A worm shaft in a rotary table runs in a pair of angular-contact bearings inside a steel sleeve. This part clamps their outer rings in the sleeve.

- Sleeve: M50 × 1 internal thread. Its end lies 7 mm beyond the bearings' outer face, and a cap closes the bore at least 12 mm past it.
- Bearing: the outer ring's face runs from 41.4 to 47 mm diameter.
- Shaft: a 38 mm lock nut turns in the middle at up to 840 rpm and must not be touched.
- Thrust: 3.2 kN, in both directions.
- The wheel that the worm drives has a 63 mm pitch radius, and its backlash may be 45 arc-seconds in all, so the bearings may have no end float.
- It is tightened from the sleeve's open end and runs in oil.
- Two per table, 400 a year.

End float goes straight into the table's backlash: 0.001 mm at 63 mm radius is 3.3 arc-seconds. The nut therefore has to clamp the outer rings solid and square. It is turned from C45, with clamping face and thread cut in one chucking so that the face stands square to the thread.

- A 41 mm bore lets the nut bear on the ring's whole face, and clears the turning lock nut by 1.5 mm all round.
- It is 7 mm high, which fills the thread and ends flush with the sleeve. With 0.7 mm chamfers at both ends, 5.6 mm of full thread remains. Tightened to 40 N m, the nut clamps with about 5.2 kN at friction 0.15, more than the thrust that tries to part the rings. Counting half of the thread as metal, clamp and thrust together shear it at no more than 8,400 / (π × 49 × 5.6 × 0.5) = 19 MPa.
- Four half-round notches, 5 mm across and 3 mm deep, take a peg spanner. Cut into the bore's edge, they leave the thread whole and add no height.
- Anaerobic compound on the degreased thread, kept clear of the bearings, locks the nut against the reversing thrust and stands the oil.

CAD program (OpenSCAD, mm):

```openscad
// Ring nut.

$fn = 96;

THREAD_CHAMFER = 0.7;
THRUST_BEARING = [20, 47, 14];  // 7204
THRUST_AT = 41;
THRUST_END = 76;
THRUST_NUT_AT = THRUST_AT + 2 * THRUST_BEARING[2];
RING_NUT_D = 50;
RING_NUT_H = THRUST_END - THRUST_NUT_AT;
RING_NUT_BORE = THRUST_BEARING[1] - 6;
PEG_NOTCH_COUNT = 4;
PEG_NOTCH_D = 5;
PEG_NOTCH_DEPTH = 3;
eps = 0.01;

module ring_of(pcd, count, z = 0, start = 0) {
    for (k = [0 : count - 1])
        rotate([0, 0, start + 360 * k / count])
            translate([pcd / 2, 0, z])
                children();
}

// A hole that goes in against z, from z = 0.
module drill(d, depth) {
    translate([0, 0, -depth])
        cylinder(d = d, h = depth + eps);
}

module ring() {
    rotate_extrude()
        polygon([
            [RING_NUT_BORE / 2, 0],
            [RING_NUT_D / 2 - THREAD_CHAMFER, 0],
            [RING_NUT_D / 2, THREAD_CHAMFER],
            [RING_NUT_D / 2, RING_NUT_H - THREAD_CHAMFER],
            [RING_NUT_D / 2 - THREAD_CHAMFER, RING_NUT_H],
            [RING_NUT_BORE / 2, RING_NUT_H]
        ]);
}

module peg_notches() {
    ring_of(RING_NUT_BORE, PEG_NOTCH_COUNT, RING_NUT_H)
        drill(PEG_NOTCH_D, PEG_NOTCH_DEPTH);
}

difference() {
    ring();
    peg_notches();
}
```
